A drag chain feeds a head that runs along a beam. This part anchors the chain's fixed end and carries its lower run. Sizes are from the beam's mid-length, centre height and rear face; x is to the right.

- Beam: two M3 threads in the rear face, at x 0 and 143, 45.5 mm below centre.
- Chain: 19 mm wide and 14 mm high, its underside 35 mm below centre and its middle 16 mm behind the face.
- Fixed end: two M3 countersunk screws from above, at x 18 and 26. The chain runs to the right from there and turns upward at x 58 to 159, as the head moves.
- Leads leave the beam by a grommet at x -45; keep left of x -30 clear.
- The chain must not wander off to the rear, but must lift freely.
- Load: under 5 N, at 500 mm/s.
- Workshop air, in view. 300 a year.

The chain needs a shelf at its underside, a way to hang it on the beam and a low edge at the rear. One strip of 1.5 mm steel gives all three with two folds. The flange turns down against the beam and the lip turns up, so neither fold gets in the way of the other.

The shelf reaches 28.5 mm behind the beam. The chain's rear side lies at 25.5 mm and the lip's inner face at 27 mm, which leaves 1.5 mm of play. The lip rises 10 mm above the shelf, lower than the 14 mm chain: enough to guide it, while it rolls up and down freely.

From x -14 to 152, the part spans both beam screws and carries nearly all of the lower run. Only the last 6 to 7 mm is unsupported, with the head at the far right. The left end stays clear of the leads.

Clinch nuts under the shelf take the chain's screws, so no loose nut has to be held there. Powder coating suits a part in view.

The model, in build123d:

```python
"""Chain trough. x is to the right, y up from the beam's centre height, z forward from its rear face.

The names of directions follow the program's axes: on the beam, BACK points up and UP to the front.
"""

from build123d import *

SHEET = 1.5
BEND = 2 * SHEET
CLEAR = {3: 3.4, 4: 4.5, 5: 5.5, 6: 6.6}  # ISO 273 medium
CLINCH_HOLE = 4.2  # for M3 clinch nuts and standoffs
BACK = (0, 1, 0)
FRONT = (0, -1, 0)
UP = (0, 0, 1)
DOWN = (0, 0, -1)
BEAM_FRONT = 214
BEAM_D = 92
X_BED_Y = 253.5
BACKBONE_LOW = -50.5
LOW_FLANGE = 10
BACK_LOW = BACKBONE_LOW + LOW_FLANGE / 2
TROUGH_SCREWS = [(0, BACK_LOW), (143, BACK_LOW)]
CHAIN_Y = 322
CHAIN_W = 19
CHAIN_H = 14
CHAIN_LOW = -28
CHAIN_FIXED_X = 24


def place(origin, way=UP, x_way=None):
    """A place whose z axis points along way."""
    return Location(Plane(origin=origin, x_dir=x_way, z_dir=way))


def level(points, z):
    return [(x, y, z) for x, y in points]


def block(xs, ys, zs, mode=Mode.ADD):
    with Locations((sum(xs) / 2, sum(ys) / 2, sum(zs) / 2)):
        Box(abs(xs[1] - xs[0]), abs(ys[1] - ys[0]), abs(zs[1] - zs[0]), mode=mode)


def rounds(points, way, d, length, mode=Mode.ADD):
    with Locations(*[place(p, way) for p in points]):
        Cylinder(d / 2, length, align=(Align.CENTER, Align.CENTER, Align.MIN), mode=mode)


def holes(points, way, d, depth):
    rounds(points, way, d, depth, Mode.SUBTRACT)


def fold(start, end, out, up, t=SHEET, outside=None):
    """A right-angled bend along the sharp outer corner from start to end; its flange faces out and rises along up."""
    outside = outside or 2 * t
    start, end, out, up = map(Vector, (start, end, out, up))
    with BuildSketch(Plane(origin=start + (up - out) * outside, x_dir=out, z_dir=out.cross(up)), mode=Mode.PRIVATE) as corner:
        Circle(outside)
        Circle(outside - t, mode=Mode.SUBTRACT)
        Rectangle(outside, outside, align=(Align.MIN, Align.MAX), mode=Mode.INTERSECT)
    extrude(corner.sketch, amount=(end - start).length, dir=(end - start).normalized())


HOUSING_FRONT = X_BED_Y - BEAM_FRONT
HOUSING_REAR = HOUSING_FRONT - BEAM_D
CHAIN_Z = X_BED_Y - CHAIN_Y
CHAIN_SCREWS = (-6, 2)

shelf, (left, right), deep = CHAIN_LOW - CHAIN_H / 2, (-14, 152), CHAIN_Z - CHAIN_W / 2 - 3 - HOUSING_REAR
with BuildPart() as trough:
    block((left, right), (BACK_LOW - 5, shelf - BEND), (-SHEET, 0))
    fold((left, shelf, 0), (right, shelf, 0), UP, FRONT)
    block((left, right), (shelf - SHEET, shelf), (deep + BEND, -BEND))
    fold((left, shelf - SHEET, deep), (right, shelf - SHEET, deep), DOWN, BACK)
    block((left, right), (shelf - SHEET + BEND, shelf + 10), (deep, deep + SHEET))
    holes(level(TROUGH_SCREWS, 0), DOWN, CLEAR[3], SHEET)
    holes([(CHAIN_FIXED_X + x, shelf, CHAIN_Z - HOUSING_REAR) for x in CHAIN_SCREWS], FRONT, CLINCH_HOLE, SHEET)

result = trough.part
```
